- Fixed axle on which both halves of a pool robot's brush turn.
- Datum: its middle.
- A plastic support, 4 mm thick, holds it in the middle: bore 10.2 mm, with a slot 3.3 wide that runs forward from the bore and can stop it turning.
- The brush halves turn on it in plastic bores of 10.3 mm, from 3 to 12 and from 119.5 to 133.5 either side.
- The outer bores are in the brush gears, whose shanks run in bushes in the robot's side walls, from 137 to 158.5 either side, and so carry the axle's ends.
- A washer at each end, 12 across with a 4.3 mm hole, keeps the brushes on. The washers' inner faces are 268 apart, and they come off for service.
- It is pushed in from one side, through the support and the inner bores; the outer bores then slide over its ends.
- Load: 70 N on the middle of one half, when the robot is driven against a step out of the water.
- Always wet, chlorinated water, sand.
- 20,000 a year.

It slides in from one side, so no part of it may be thicker than the bores: a plain bar, 10 mm across and 268 long, with 0.5 mm chamfers to lead it through. Bright 316 bar resists chlorinated water and gives the plastic bores a smooth surface without grinding. It is sawn, then faced, drilled and tapped on a lathe.

Even if the whole load sat midway between support and outer bore, it would bend the bar by only 70 x 128/4 = 2,240 N mm. The section gives 98 mm³, so the stress would be 23 MPa and the sag about 0.03 mm.

Each end has an M4 thread, 12 deep, for a screw that holds the washer. The faces set the washers' distance, so tightening the screws doesn't clamp the brushes.

A 3 mm hole crosses the middle. A pin pressed in after assembly stands in the support's slot and stops the axle turning with the brushes, which would wear the support and loosen the screws.

The part in build123d (millimetres):

```python
"""Brush axle. Slides through support and brushes; a washer at each end keeps it in, and the brush gears on."""

from build123d import *

UP = (0, 0, 1)
LEFT = (1, 0, 0)
CUT = Mode.SUBTRACT
ROD_D, ROD_HALF, ROD_THREAD, ROD_THREAD_DEEP = 10, 134, 4, 12  # the brush axle
ROD_TAP_DRILL = 3.3
ROD_DRILLED = 15.5
ROD_CHAMFER = 0.5
ROD_PIN = 3


def pin(d, at, length, way=UP):
    return Solid.make_cylinder(d / 2, length, Plane(at, z_dir=way))


def turned(outline):
    """An outline in radius, z revolved about z."""
    return Solid.revolve(Face(Wire.make_polygon([(r, 0, z) for r, z in outline])), 360, Axis.Z)


with BuildPart() as axle:
    Cylinder(ROD_D / 2, 2 * ROD_HALF)
    chamfer(axle.edges().filter_by(GeomType.CIRCLE), ROD_CHAMFER)
    r, drill = ROD_THREAD / 2, ROD_TAP_DRILL / 2
    hole = turned([(0, ROD_HALF), (r + 0.3, ROD_HALF), (r, ROD_HALF - 0.3), (r, ROD_HALF - ROD_THREAD_DEEP), (drill, ROD_HALF - ROD_THREAD_DEEP),
                   (drill, ROD_HALF - ROD_DRILLED + 1), (0, ROD_HALF - ROD_DRILLED)])
    add([hole, hole.mirror(Plane.XY), pin(ROD_PIN, (-ROD_D, 0, 0), 2 * ROD_D, LEFT)], mode=CUT)

result = axle.part
```
